We have a suction cup that sits inboard of the servo that lifts it. Design the link between them.

Measure from the cup's axis at skin level, with X toward the servo and Z up. The cup has a square pocket, 3.0 mm wide. Its axis passes through Z 0.3 on the cup's axis and leans 32° from the vertical toward +X. Along it, the pocket's floor is 5.4 mm from that point and its mouth 7.7 mm.

The servo's tab is 4.5 mm high and 1 mm thick, centred on Z 14.3. It points toward the cup, with its tip at X 5.7; the servo's housing starts at X 7.5, and nothing may touch it. The cup can pull down with 1.9 N. An assembly fixture squares the foot, so both joints should leave it some freedom. Ten a year.

The link must leave the cup at 32°, then run upright beside the servo. One bar of 2.6 mm square does this, with its centre line bent at a 3 mm radius. The square section fits the cup's pocket with 0.2 mm of glue a side and cannot turn in it; a 0.2 mm chamfer leads it in.

The upright part ends at X 7.3, so it passes the housing by 0.2 mm. At the tab it widens to 3 mm over a height of 6.2 mm, and holds a blind socket 1.6 mm deep. The socket also has 0.2 mm of glue a side, and a channel for the surplus.

That socket is the weakest section. The cup's pull bends it with about 1.9 × 5.8 = 11 N mm, or some 6 MPa, well within the resin's strength.

Stereolithography makes the bend and socket together. Printed on its side, the strut has its layers along the knee.

The model, in CadQuery:

```python
"""Foot strut. From the right cup's socket up to the lift slider; its origin is the cup's."""

import math
import cadquery as cq

JIG_GAP = 0.2
LEAD_IN = 0.3
LIFT_Z = 13.3  # the middle of both lift servos
LIFT_SLIDE = 1  # their sliders stand that far above it, so that a foot drawn right in still keeps the servo off the skin
TAB_Z = LIFT_Z + LIFT_SLIDE
RIGHT_LIFT_X = 15.1
RIGHT_CUP_X = 5.9
HOUSING_H = 4.5
SCREW_H = 2.8
TAB_L, TAB_T, TAB_TOP = 4.5, 1, 6.3
DOME_Z = 0.3
STRUT_W = 2.6
STRUT_LEAN = 32
STRUT_BEND_R = 3
STRUT_SOCKET_FROM = 5.4
MASK_T = 0.2  # the PTFE film that covers a servo's slot while its tab is glued
SOCKET_FROM = HOUSING_H + MASK_T
SOCKET_L = 6.2
FOOT_SOCKET_W, TRAP_L = 3, 7


def polar(radius, angle):
    return radius * math.cos(angle), radius * math.sin(angle)


def pocket(length, width, depth, mouth_l=0):
    """The room of a glued socket for a tenon of that size, from its mouth along Z, with a lead-in.
    mouth_l: the lead-in runs on as a channel of that length."""
    length, width = length + 2 * JIG_GAP, width + 2 * JIG_GAP
    lead_in = (
        cq.Workplane("XY")
        .rect(mouth_l or length + LEAD_IN, width + LEAD_IN)
        .workplane(offset=LEAD_IN)
        .rect(mouth_l or length, width)
        .loft()
    )
    return lead_in.union(cq.Workplane("XY").box(length, width, depth, centered=(True, True, False)))


def tab_pocket():
    """For the 4.5 x 1 tab of the linear servo, whose top it stops on. It is blind, and is put together wet: the tab's three holes are
    filled first, and 4.5 mm3 of epoxy are metered onto the socket's floor. The tab drives that up all its sides, with the air ahead of it.
    Any surplus leaves by the channel along the mouth, over the PTFE film that masks the servo's slot."""
    return pocket(TAB_L, TAB_T, TAB_TOP - SOCKET_FROM, TRAP_L)


def strut_plane(distance):
    """Square to the slanted end of the strut, that far from the centre of the right cup's dome."""
    up, out = polar(1, math.radians(STRUT_LEAN))
    return cq.Plane((distance * out, 0, DOME_Z + distance * up), (0, 1, 0), (out, 0, up))


room, foot = tab_pocket(), strut_plane(STRUT_SOCKET_FROM).origin
face = RIGHT_LIFT_X + SCREW_H - SOCKET_FROM - RIGHT_CUP_X
middle = face - STRUT_W / 2
knee = DOME_Z + middle / math.tan(math.radians(STRUT_LEAN))
bend_l = STRUT_BEND_R * math.tan(math.radians(STRUT_LEAN / 2))  # from the knee to either end of its arc
bend = strut_plane(middle / math.sin(math.radians(STRUT_LEAN)) - bend_l).origin

path = (
    cq.Workplane("XZ")
    .moveTo(foot.x, foot.z)
    .lineTo(bend.x, bend.z)
    .tangentArcPoint((middle, knee + bend_l), relative=False)
    .lineTo(middle, TAB_Z + SOCKET_L / 2)
)
section = cq.Sketch().rect(STRUT_W, STRUT_W).vertices().fillet(0.3)
strut = (
    cq.Workplane(strut_plane(STRUT_SOCKET_FROM))
    .placeSketch(section)
    .sweep(path)
    .faces("<Z")
    .edges()
    .chamfer(0.2)
)

# the socket
socket = (
    cq.Workplane("XY", origin=(middle, 0, TAB_Z))
    .box(STRUT_W, FOOT_SOCKET_W, SOCKET_L)
    .edges("|Z")
    .fillet(0.2)
)
mouth = cq.Plane((face, 0, TAB_Z), (0, 0, 1), (-1, 0, 0))
strut = strut.union(socket).cut(cq.Workplane(obj=room.val().moved(mouth.location)))

result = strut
```
